When a sewer crawler enters pipes under 400 mm, its large tyres come off and it runs on this tread, which sits on the wheel hub inboard of them.

- Hub surface: a cone from 80 mm at its inboard end to 58 mm at 32 mm outboard, then a 58 mm cylinder.
- The hub's inboard end lies 68 mm from the crawler's centre plane.
- A tyre, when fitted, begins 43 mm outboard of that end.
- A lamp housing stands 71 mm ahead of the axle.
- Must grip the curved wall of 350 to 400 mm pipes, wet and gritty.
- Carries about 100 N, twice that over bumps, and 24 N m of peak torque.
- 600 a year are needed.

A cylinder would touch a round pipe only on its edge. The tread is therefore a cone, 130 mm falling to 96 mm over 35 mm. Its slope of 26° matches the wall of a pipe of about 390 mm at this distance from the centre. In a 350 mm pipe it bears on its small end, which is rounded by 3 mm.

Natural rubber is moulded straight onto the hub and bonded. The bond has about 7,900 mm², so peak torque shears it with only 24,000 / (7,900 x 34.4) = 0.1 MPa. The rubber is 25 mm thick at the large end and 19 at the small one, which cushions a wheel that has no air.

Twenty-four grooves, 3 mm wide and 3.5 deep, run the full length and let water and grit out. Open at both ends and following the cone, they let the tread leave its mould along the axis.

At 65 mm radius it passes the lamp housing by 6 mm.

CAD program (CadQuery, mm):

```python
"""Cone tread."""

import cadquery as cq

HUB_CONE = (80, 58, 32)
TREAD_W = 35
CONE_D = (130, 96)
CONE_RIBS = 24
RIB_GAP = 3

large, small = CONE_D[0] / 2, CONE_D[1] / 2

groove = (
    cq.Workplane("XZ")
    .polyline([(large - 3.5, 0), (large + 1, 0), (large + 1, TREAD_W), (small - 3.5, TREAD_W)])
    .close()
    .extrude(RIB_GAP / 2, both=True)
)

cone = (
    cq.Workplane("XZ")
    .polyline([
        (HUB_CONE[0] / 2, 0),
        (large, 0),
        (small, TREAD_W),
        (HUB_CONE[1] / 2, TREAD_W),
        (HUB_CONE[1] / 2, HUB_CONE[2]),
    ])
    .close()
    .revolve(360, (0, 0, 0), (0, 1, 0))
    .faces("<Z").edges(cq.selectors.RadiusNthSelector(-1)).fillet(2)
    .faces(">Z").edges(cq.selectors.RadiusNthSelector(-1)).fillet(3)
)
for i in range(CONE_RIBS):
    cone = cone.cut(groove.rotate((0, 0, 0), (0, 0, 1), i * 360 / CONE_RIBS))

result = cone
```
